The plastic cover of a mixer's motor housing closes against a flat steel plate. This part seals the joint.

- The joint's outline is 240 mm wide and 396 mm high, with its two top corners cut off by 40 mm and all corners rounded.
- Eight screws pass through the joint, 6 mm inside the outline. Round each, the cover has a pad of 6 mm diameter that sets the gap between cover and plate at 1 mm.
- The cover's edge is a 3 mm wall, flush with the outline. Inside it, only the screws' bosses, 8.6 mm across, reach the joint.
- Rain, hosing and cement dust outside; mains wiring inside.
- The cover comes off for belt changes, and the seal must close again.
- 20,000 a year.

A moulded cover is never quite flat, so the seal must be soft enough to follow it under eight small screws. Closed-cell EPDM foam does this, soaks up no water and springs back after the cover has been off.

The sheet is 1.5 mm thick. In the 1 mm gap it is squeezed by a third, and the cover's pads stop the screws from crushing it further.

It is cut in one piece on a steel-rule die, so there is no joint to leak. The band follows the outline and is 12 mm wide. That puts the screws on its middle and leaves 3 mm of foam on each side of the 6 mm holes, about the least that such a die cuts cleanly. Only the outer 3 mm of the band, under the cover's wall, and the foam under the bosses are squeezed. Those outer 3 mm are the seal, so the gasket must lie flush with the outline; the rest of the band holds it on the pads.

The model, in CadQuery:

```python
"""Cover gasket."""

import cadquery as cq

RIM_HALF = 120
RIM_TOP = 140
RIM_LOW = -256
RIM_SHOULDER = 40
COVER_SEAL_T = 1.5
COVER_SEAL_W = 12
COVER_PAD_D = 6
COVER_SCREW_IN = 6  # the screws come from behind the plate
COVER_SCREWS = [(s * x, y) for s in (-1, 1) for x, y in ((64, RIM_TOP - COVER_SCREW_IN), (RIM_HALF - COVER_SCREW_IN, 30), (RIM_HALF - COVER_SCREW_IN, -150), (55, RIM_LOW + COVER_SCREW_IN))]


def rim_outline(inset=0):
    half, top, low, cut = RIM_HALF - inset, RIM_TOP - inset, RIM_LOW + inset, RIM_SHOULDER - 0.586 * inset
    points = [(-half, low), (half, low), (half, top - cut), (half - cut, top), (cut - half, top), (-half, top - cut)]
    return cq.Sketch().polygon(points + points[:1]).vertices().fillet(20 - inset)


opening = cq.Workplane("XY").placeSketch(rim_outline(COVER_SEAL_W)).extrude(COVER_SEAL_T)

gasket = (
    cq.Workplane("XY")
    .placeSketch(rim_outline())
    .extrude(COVER_SEAL_T)
    .cut(opening)
    .pushPoints(COVER_SCREWS)
    .circle(COVER_PAD_D / 2)
    .cutBlind(COVER_SEAL_T)
)

result = gasket
```
